A cylinder lying across the wrist of a robot hand swings its thumb. This part is the fixed point at the cylinder's tail. Datum: the wrist's mounting face, z up; x and y from the hand's centre.

- Cylinder: rocks a few degrees about an upright axis at x -32.5, y -5.5, its middle at z 29.3. At the axis it is 10 mm high and 4.2 mm wide; 4.6 mm further toward +x it becomes a 12 mm barrel. A shoulder screw enters it from above and another from below; their shoulders are 3 mm thick and 3 mm long.
- Wrist plate: pocket x -37.6 to -28.4, y -1.6 to 11.6, floor at z 6, top at z 7. M3 screws from below at x -33, y 1.5 and 8.5.
- Force along x, both ways: 125 N lasting, 250 N at peak.
- Quantity: 200 a year.

The force acts 22 mm above the plate, so this is a short post in bending. The foot fills its pocket and stays at full size, 9 x 13 mm, up to z 16. Above that a 9 x 5 mm wall is enough: 250 N x 13.3 mm / (5 x 9² / 6) = 49 MPa of bending at peak, or 57 MPa once the 1.7 mm rounding of its corners is taken off, and the force's 6.5 mm offset from the wall adds about 30 MPa of shear.

Two cheeks, 2.75 mm thick, reach forward from the wall to the cylinder's axis, with 0.1 mm of play above and below it. Their 3.03 mm holes let the shoulder screws turn. The post's edge ends 0.6 mm short of the 12 mm barrel.

At peak the post tries to tip over its 9 mm foot, and each M3 screw holds about 250 x 23.3 / (4.5 x 2) = 650 N. The threads are 6.2 mm deep for that. I mill it from 7075-T6 in one piece, so that no joint in the post can work loose as the force reverses.

The model, in OpenSCAD:

```openscad
// Tail seat. A fork in which the swing cylinder rocks.

$fn = 96;
eps = 0.01;

RUN = 0.03;  // play of a pivot
PITCH = 0.5;  // M3, ISO 261 coarse
PLATE_T = 7;
LUG_X = [5.1, 7.1];
HEAD_X = 7.85;
SWING_AT = [22, -13.5, 29.3];
SWING_TAIL = [-32.5, -5.5];
TAIL_FORK = HEAD_X;
TAIL_STEP = 16;

TAIL_FOOT = [-37.5, -28.5, -1.5, 11.5];
TAIL_SCREWS = [[-33, 1.5], [-33, 8.5]];
FOOT_Z = PLATE_T - 1;  // the foot stands in a pocket of the wrist plate, 1 mm deep

z = SWING_AT[2];
x0 = TAIL_FOOT[0];
x1 = TAIL_FOOT[1];
y0 = TAIL_FOOT[2];
y1 = TAIL_FOOT[3];

function polar(radius, degrees, about = [0, 0]) =
    about + radius * [cos(degrees), sin(degrees)];

module window(u0, u1, v0, v1, radius) {
    translate([u0 + radius, v0 + radius])
        offset(r = radius)
            square([u1 - u0 - 2 * radius, v1 - v0 - 2 * radius]);
}

module along_z(z0, z1) {
    translate([0, 0, min(z0, z1)])
        linear_extrude(height = abs(z1 - z0))
            children();
}

// A blind thread, drilled two pitches deeper.
module tapped(d, depth) {
    translate([0, 0, -eps]) {
        cylinder(d = d, h = depth + eps);
        cylinder(d = d - PITCH, h = depth + 2 * PITCH + eps);
    }
}

module ear() {
    polygon(concat(
        [[x0, y0 + 2]],
        [for (a = [190 : 2.5 : 355]) polar(3.6, a, SWING_TAIL)],
        [[x1, y0 + 2]]
    ));
}

difference() {
    union() {
        along_z(FOOT_Z, TAIL_STEP) window(x0, x1, y0, y1, 1.7);
        along_z(FOOT_Z, z + TAIL_FORK) window(x0, x1, y0, y0 + 5, 1.7);
        for (side = [-1, 1])
            along_z(z + side * LUG_X[0], z + side * TAIL_FORK) ear();
    }
    translate(SWING_TAIL) cylinder(d = 3 + RUN, h = 50);
    for (at = TAIL_SCREWS)
        translate([at[0], at[1], FOOT_Z]) tapped(3, 6.2);
}
```
